- Job: front ring of a space telescope. It holds the entrance plate, from whose centre the secondary mirror hangs.
- Datum: optical axis; z = 0 at the mouth, positive to the rear.
- Entrance plate: fused silica, 184 mm across, 14 mm thick, front face at z = 26. Clear aperture 180 mm. It needs about 2 mm of soft bond round its edge.
- Four metering rods, 7 mm thick, parallel to the axis on a radius of 107 mm at 45, 135, 225 and 315 degrees. Their front ends are at z = 27 and have M4 threads. They alone set the mirror spacing and must not shift.
- Tube behind: shoulder at z = 50, outside 196 mm, with a spigot of 188.04 mm that reaches 8 mm forward.
- Load: glass and mirror group of 1.4 kg at 20 g, 275 N.
- Vacuum; no stray reflections.
- 18 a year.

Most of the part is round and must be concentric, so it is turned from 6061-T6 tube with a collar, and the four lugs are milled from the collar. Black anodising cuts reflections.

One bore of 188.1 mm serves both neighbours. It centres the tube's spigot with 0.06 mm of play, and leaves 2.05 mm round the glass for silicone. Over 50 K the aluminium grows about 0.1 mm more in radius than silica, 5 % of that bond. The glass rests on a lip with a 180 mm opening, 2 mm wide under its edge. The spigot ends 2 mm behind the glass.

Each lug is 16 mm wide and guides its rod over 23 mm in a 7.05 mm hole, so the rod can't tilt. A 7 mm floor takes the rod's end screw, and two M3 screws from the side clamp out the remaining play. The outside is 200 mm, with a wall of 5 mm at the mouth.

The model, in CadQuery:

```python
"""Front cell."""

import math
import cadquery as cq

CLEAR = {2: 2.4, 3: 3.4, 4: 4.5, 5: 5.5, 6: 6.6}
LEAF_R = 2
CELL_OD, MOUTH_D, CELL_H, APERTURE, LIP_Z, LENS_Z = 200, 190, 50, 180, 22, 26
SOCKET_D = 188.1
LUG_Z, LUG_W, LUG_ROOT, LUG_TIP, LUG_FILLET = 20, 16, 103, 114, 3.5
ROD_R = 107
ROD_Z = 27
ROD_SEAT = 7.05
LOCK_ROWS = (32, 42)
ROD_ANGLES = (45, 135, 225, 315)


def ring(radius, count, start=0):
    return [(radius * math.cos(a), radius * math.sin(a)) for a in (math.radians(start + 360 * k / count) for k in range(count))]


def turned(x, y, angle):
    """The point (x, y) turned about the cell's axis."""
    a = math.radians(angle)
    return (x * math.cos(a) - y * math.sin(a), x * math.sin(a) + y * math.cos(a))


def from_axis(edge):
    return math.hypot(edge.Center().x, edge.Center().y)


SIDES = (1, -1)  # right, left
ROD_SPOTS = ring(ROD_R, 4, ROD_ANGLES[0])

r = CELL_OD / 2
blend = math.atan2(LUG_W / 2, LUG_ROOT) + math.acos(r / math.hypot(LUG_ROOT, LUG_W / 2))
half = [(r * math.cos(blend), r * math.sin(blend)), (LUG_ROOT, LUG_W / 2), (LUG_TIP, LUG_W / 2)]
lug = [(x, -y) for x, y in half] + half[::-1]

# Round body with four lugs, whose flanks run tangent into the rim
outline = cq.Workplane("XY", origin=(0, 0, LUG_Z)).moveTo(*turned(*lug[0], ROD_ANGLES[0]))
for angle in ROD_ANGLES:
    for point in lug[1:]:
        outline = outline.lineTo(*turned(*point, angle))
    outline = outline.threePointArc(turned(r, 0, angle + 45), turned(*lug[0], angle + 90))

cell = (
    outline.close()
    .extrude(CELL_H - LUG_Z)
    .edges("|Z")
    .filter(lambda e: LUG_ROOT - 1 < from_axis(e) < ROD_R)
    .fillet(LUG_FILLET)
    .edges("|Z")
    .filter(lambda e: from_axis(e) > LUG_TIP - 1)
    .fillet(LEAF_R)
    .union(cq.Workplane("XY").circle(r).extrude(LUG_Z))
)

# Mouth, aperture lip and lens socket
bore = (
    cq.Workplane("XZ")
    .polyline([
        (0, 0), (MOUTH_D / 2, 0), (MOUTH_D / 2, LIP_Z), (APERTURE / 2, LIP_Z), (APERTURE / 2, LENS_Z), (SOCKET_D / 2, LENS_Z),
        (SOCKET_D / 2, CELL_H - 0.5), (SOCKET_D / 2 + 0.5, CELL_H), (0, CELL_H),
    ])
    .close()
    .revolve(360, (0, 0), (0, 1))
)
cell = cell.cut(bore)

# Rod seats, with screw clearance below
cell = (
    cell.copyWorkplane(cq.Workplane("XY", origin=(0, 0, CELL_H)))
    .pushPoints(ROD_SPOTS)
    .cboreHole(CLEAR[4], ROD_SEAT, CELL_H - ROD_Z, CELL_H - LUG_Z)
)

# Lock screws, from one side of each lug
for angle, s in zip(ROD_ANGLES, SIDES * 2):
    side = cq.Plane(
        origin=(*turned(ROD_R, s * LUG_W / 2, angle), 0),
        xDir=(0, 0, 1),
        normal=(*turned(0, s, angle), 0),
    )
    cell = (
        cell.copyWorkplane(cq.Workplane(side))
        .pushPoints([(z, 0) for z in LOCK_ROWS])
        .hole(3, LUG_W / 2)
    )

result = cell
```
